A 40 mm square fan blows out through a sheet steel panel, and this part fills the gap between them to damp the panel and close the joint. The fan has a 38 mm bore, corners of 4 mm radius and screw holes 32 mm apart. Around each hole a steel collar, 5.5 mm in outer diameter, stands 0.8 mm off the panel and seats the fan, so the gap is always 0.8 mm. The panel is cut away over the middle 23 mm of the fan's top edge, which leaves an ear 8.5 mm wide at each top corner, and over 10.5 mm of one side. Above the fan's top edge 1.5 mm is free. The exhaust air reaches 60 °C. Each unit takes one, 200,000 a year.

Since the collars fix the gap, the part's thickness alone sets its preload: 1.0 mm squeezed to 0.8 is 20%, whatever the screws' torque. Where the panel is cut away the rubber has nothing to press on: there the frame only bridges the opening, unsqueezed and 1.5 mm wide at its narrowest. Silicone stands the warm air and keeps its spring.

It is a compression moulded frame with the fan's 40 mm outline and a 37 mm bore. Four 5.7 mm holes fit over the collars with 0.1 mm of play all round and so locate the frame. The narrowest rubber, outside the holes at the corners, is 1.15 mm wide.

Two ears on the top edge, 0.7 mm thick, lap 1.75 mm over the fan's top corners and stay within the free height.

CAD program (CadQuery, mm):

```python
"""Fan isolator. A frame ahead of the fan, with two ears that lap over the fan's top corners.

The fan's top is towards +X and the panel towards +Z; the fan's face is at z = 0 before the squeeze.
"""

import cadquery as cq

PANEL_T = 1.0
PLAY = 0.1
FAN = 40.0
FAN_PITCH = 32.0
FAN_BORE = 38.0
FAN_FLANGE = 3.5
FAN_EAR = 8.5
FAN_CORNER = (FAN - FAN_PITCH) / 2
ISOLATOR_EAR = 0.7
FAN_SCREW_HOLE = 4.5
ISOLATOR_T = 1.0

ears = (
    cq.Workplane("XY", origin=(FAN / 2 + ISOLATOR_EAR - (ISOLATOR_EAR + 2) / 2, 0, ISOLATOR_T))
    .rarray(1, FAN - FAN_EAR - 1, 1, 2)
    .rect(ISOLATOR_EAR + 2, FAN_EAR - 1)
    .extrude(-ISOLATOR_T - FAN_FLANGE / 2)
    .edges("|Z")
    .fillet(1)
)
frame = cq.Workplane("XY").rect(FAN, FAN).extrude(ISOLATOR_T).edges("|Z").fillet(FAN_CORNER)
fan = cq.Workplane("XY").rect(FAN, FAN).extrude(-FAN_FLANGE).edges("|Z").fillet(FAN_CORNER)
holes = (
    cq.Workplane("XY")
    .circle(FAN_BORE / 2 - 0.5)
    .rarray(FAN_PITCH, FAN_PITCH, 2, 2)
    .circle((FAN_SCREW_HOLE + PANEL_T) / 2 + PLAY)
    .extrude(ISOLATOR_T)
)

result = frame.union(ears).cut(fan).cut(holes)
```
